On the rear face of a motor's stator, something must keep the coil ends off the steel, the rotor and the case, and carry a circuit board. Heights count from the stator's face.

- Stator: 55 mm bore, 18 teeth 3.8 mm wide; slot bottoms lie 39.4 mm from the axis. Slot films stand out 0.6 mm.
- Coils: needle-wound over the part, building up 2.75 mm, between 28.5 and 39 mm from the axis.
- Rotor: 54 mm across; it enters the stator from this side.
- Case: 82.6 mm inside; a bearing boss 55 mm across ends at 4.5 mm, and the case's floor is at 9 mm.
- Board: 81.2 mm across, 1 mm thick, above the coils. Three notches, 4.4 mm wide and open to the rim, reach in to 39.4 mm from the axis at 60°, 180° and 300° from the middle of a slot.
- Winding at up to 90 °C; flame-retardant.

Quantity: 800 a year.

Eighteen guarded fingers, a wall and a board seat in one thin part call for injection moulding. Glass-filled PA6 in a V0 grade keeps its shape under the pull of the wire and at 90 °C.

A 0.9 mm plate covers the stator's face, with a finger on each tooth; the films standing out of the slots centre it. The coils then reach 3.65 mm, so the guards on the finger tips and the outer wall are 3.8 mm high. The guards stand 27.6 mm from the axis, 0.6 mm clear of the rotor, and end 0.7 mm below the boss.

The outer wall rises to 4.8 mm in a post at each slot, which holds the board 1.15 mm above the coils. Three tapered tabs go on to 7.8 mm and locate the board in its notches. The wall has 0.55° of draft. The guards rise 2.9 mm from the plate and would drag in the mould if their sides were straight, so they have the same draft; it thins them from 0.85 mm at the foot to 0.79 mm at the top. Two flats on the rim, 81.2 mm across, keep what is left of the gates off the case.

The part in CadQuery (millimetres):

```python
"""Rear insulator. Its wall rises in a post at each slot, and in three tabs that locate the board."""

from math import cos, radians, sin, tan
import cadquery as cq

STACK_D = 85
TEETH, TOOTH_W = 18, 3.8
HALF_PITCH = 180 / TEETH  # a slot lies on x, the first tooth this far round
SHOE_AT, SLOT_BOTTOM = 28.2, 39.4  # back of a tooth's shoe and a slot's bottom, from the axis
SLOT_CORNER = 0.2
DRAFT = 0.55
PLATE_D, PLATE_BORE, PLATE_T = 82, 55.2, 0.9  # a ring with a finger on each tooth
GUARD_T, GUARD_W = 0.85, 7  # stands on each finger's tip, and keeps the coil end out of the bore
FENCE_ID, FENCE_OD, FENCE_H = 79.6, 81.6, 3.8  # keeps the coil ends off the case
GATE_FLATS, FENCE_FLATS = 81.2, 79.4  # across two flats on the rim, which keep the gates' remains off the case, and inside the wall there
POST_W, POST_H = 5, 4.8  # the board lies on these
TAB_W, TAB_H, TAB_DRAFT, TABS = 4, 7.8, 3, 3
TAB_ANGLE = 60  # at the board's first notch


def flatted_cone(d, flats, lean, height):
    """Stands on the end plate with its flats toward y, and widens by lean on each side."""
    cone = (
        cq.Workplane("XZ")
        .polyline([(0, PLATE_T), (d / 2, PLATE_T), (d / 2 + lean, height), (0, height)])
        .close()
        .revolve(360, (0, 0), (0, 1))
    )
    slab = (
        cq.Workplane("YZ")
        .polyline([(-flats / 2, PLATE_T), (flats / 2, PLATE_T), (flats / 2 + lean, height), (-flats / 2 - lean, height)])
        .close()
        .extrude(d, both=True)
    )
    return cone.intersect(slab)


def fence(height):
    """The drafted ring wall on the end plate; it runs straight past the gates."""
    lean = (height - PLATE_T) * tan(radians(DRAFT))
    return flatted_cone(FENCE_OD, GATE_FLATS, -lean, height).cut(flatted_cone(FENCE_ID, FENCE_FLATS, lean, height))


def insulator_body(wall):
    """End plate on z = 0, with the guards and the wall that keep the coil ends above it."""
    c, s = cos(radians(HALF_PITCH)), sin(radians(HALF_PITCH))
    flank = TOOTH_W / 2
    root = (SLOT_BOTTOM - flank * s) / c
    tip = SHOE_AT + (SHOE_AT - root) / 2  # the teeth's flanks, carried on into the bore
    (root_x, root_y), (tip_x, tip_y) = ((u * c + flank * s, u * s - flank * c) for u in (root, tip))
    slot = (
        cq.Workplane("XY")
        .polyline([(root_x, -root_y), (root_x, root_y), (tip_x, tip_y), (tip_x, -tip_y)])
        .close()
        .extrude(PLATE_T)
        .edges("|Z and >X")
        .fillet(SLOT_CORNER)
        .val()
    )
    slots = cq.Workplane("XY").polarArray(0, 0, 360, TEETH).eachpoint(lambda loc: slot.moved(loc))

    guard = (
        cq.Workplane("XY", origin=(0, 0, PLATE_T))
        .placeSketch(cq.Sketch().rect(GUARD_T, GUARD_W).vertices().fillet(SLOT_CORNER))
        .extrude(FENCE_H - PLATE_T, taper=DRAFT)
        .val()
    )
    guards = (
        cq.Workplane("XY")
        .polarArray((PLATE_BORE + GUARD_T) / 2, HALF_PITCH, 360, TEETH)
        .eachpoint(lambda loc: guard.moved(loc))
    )

    return (
        cq.Workplane("XY")
        .circle(PLATE_D / 2)
        .polygon(TEETH, PLATE_BORE / c)
        .extrude(PLATE_T)
        .intersect(cq.Workplane("XY").box(STACK_D, GATE_FLATS, 2 * PLATE_T))
        .cut(slots)
        .union(guards)
        .union(wall)
    )


posts = (
    cq.Workplane("XY", origin=(0, 0, FENCE_H))
    .polarArray(FENCE_ID / 2, 0, 360, TEETH)
    .rect(POST_W, POST_W)
    .extrude(POST_H - FENCE_H)
)
tabs = (
    cq.Workplane("XY", origin=(0, 0, POST_H))
    .polarArray(FENCE_ID / 2, TAB_ANGLE, 360, TABS)
    .rect(TAB_W, TAB_W)
    .extrude(TAB_H - POST_H, taper=TAB_DRAFT)
)
wall = (
    cq.Workplane("XY")
    .circle(PLATE_D / 2)
    .extrude(FENCE_H)
    .union(posts)
    .union(tabs)
    .intersect(fence(TAB_H))
)

result = insulator_body(wall)
```
